The fixed half of a round drop-leaf table. Datum: the middle of its straight edge, on the underside.
- Outline: half-round, to make an open top 850 to 1,100 mm across; at most 573 mm deep.
- It must cover a base that reaches 487.5 mm back on the centreline, and 437.5 mm to each side at 50 mm back.
- Three hinges at 0 and ±290 mm along the edge. Each has screws 17.3 mm in at ±19 mm, and 33.3 mm in at ±10 mm; they enter 15 mm.
- Apron screws 50 mm in, at ±120 and ±340 mm, hold it fast; they enter 14 mm.
- Button screws at (159, ±265) and (368, ±56) mm enter 14 mm and let it move.
- All are 4 mm wood screws.
- Load: 300 N in the middle. Heated rooms, dry and damp by season. Low weight and cost matter.
- 100 a year.

Low weight and cost point to pine. Three boards are edge-glued with the grain along the straight edge, so the panel swells and shrinks away from the fast screws, towards the buttons that let it move.

The screws set the thickness. The deepest enters 15 mm, so I drill every pilot 16 mm deep and keep 4 mm of wood above it: 20 mm in all. Pilots are 2.6 mm for the 4 mm screws.

The outline is an arc of 490 mm radius, 980 mm across and 495 mm deep. That covers the base's rearmost point by 7.5 mm and stays well inside the 573 mm limit.

The blank is flattened, then routed and drilled in one program, so that all 20 pilots keep their places relative to the straight edge. The edges are eased to 2 mm and the two corners rounded to 3 mm. The top is stained.

CAD program (OpenSCAD, mm):

```openscad
// Top.

$fn = 96;

RADIUS = 490;
BOARD = 20;
TOP_DEPTH = 495;
GAP = 1.4;  // between the halves when the leaf is level
EASE = 2;  // radius of the eased edges
CORNER = 3;  // radius of the halves' corners
HINGE_Y = [-290, 0, 290];
FLAP_HOLES = [[18, -19], [34, -10], [34, 10], [18, 19]];  // from the pin and along it
PILOT = 2.6;
PILOT_DEPTH = 16;
LEG = 46;
DRAW_LEG = 40;
LEG_Y = 405;
FRAME_X = DRAW_LEG + BOARD / 2;
REVEAL = 2;
APRON_OUT = (LEG - BOARD) / 2 - REVEAL;  // a diagonal apron's middle, from its legs' middles
BUTTON_AT = [-110, 185];  // along the diagonal apron
BUTTON_L = 40;
BUTTON_GAP = 3;
APRON_SCREW_Y = [-340, -120, 120, 340];
LEFT = 1;
RIGHT = -1;
eps = 0.01;

module diagonal_place(hand) {
    translate([FRAME_X + LEG_Y / 2, hand * LEG_Y / 2, 0])
        rotate(-45 * hand)
            translate([0, hand * APRON_OUT, 0])
                children();
}

module button_places() {
    inward = BOARD / 2 + BUTTON_GAP + BUTTON_L / 2;
    for (hand = [LEFT, RIGHT], at = BUTTON_AT)
        diagonal_place(hand)
            translate([at, -hand * inward, 0])
                children();
}

module pilot() {
    translate([0, 0, -eps])
        cylinder(d = PILOT, h = PILOT_DEPTH + eps);
}

module pilots() {
    for (at = HINGE_Y, hole = FLAP_HOLES)
        translate([hole[0] - GAP / 2, at + hole[1], 0])
            pilot();
    for (y = APRON_SCREW_Y)
        translate([FRAME_X, y, 0])
            pilot();
    button_places()
        pilot();
}

// Half section of a disc with eased rims
module eased_section(r) {
    polygon(concat(
        [[0, 0]],
        [for (a = [-90:10:0]) [r - EASE + EASE * cos(a), EASE + EASE * sin(a)]],
        [for (a = [0:10:90]) [r - EASE + EASE * cos(a), BOARD - EASE + EASE * sin(a)]],
        [[0, BOARD]]
    ));
}

module half_round(depth) {
    centre_x = depth - RADIUS;
    corner_y = sqrt(pow(RADIUS - CORNER, 2) - pow(centre_x - CORNER, 2));
    hull() {
        translate([centre_x, 0, 0])
            rotate(-90)
                rotate_extrude(angle = 180, $fn = 480)
                    eased_section(RADIUS);
        for (side = [-1, 1])
            translate([CORNER, side * corner_y, 0])
                rotate_extrude()
                    eased_section(CORNER);
    }
}

difference() {
    half_round(TOP_DEPTH);
    pilots();
}
```
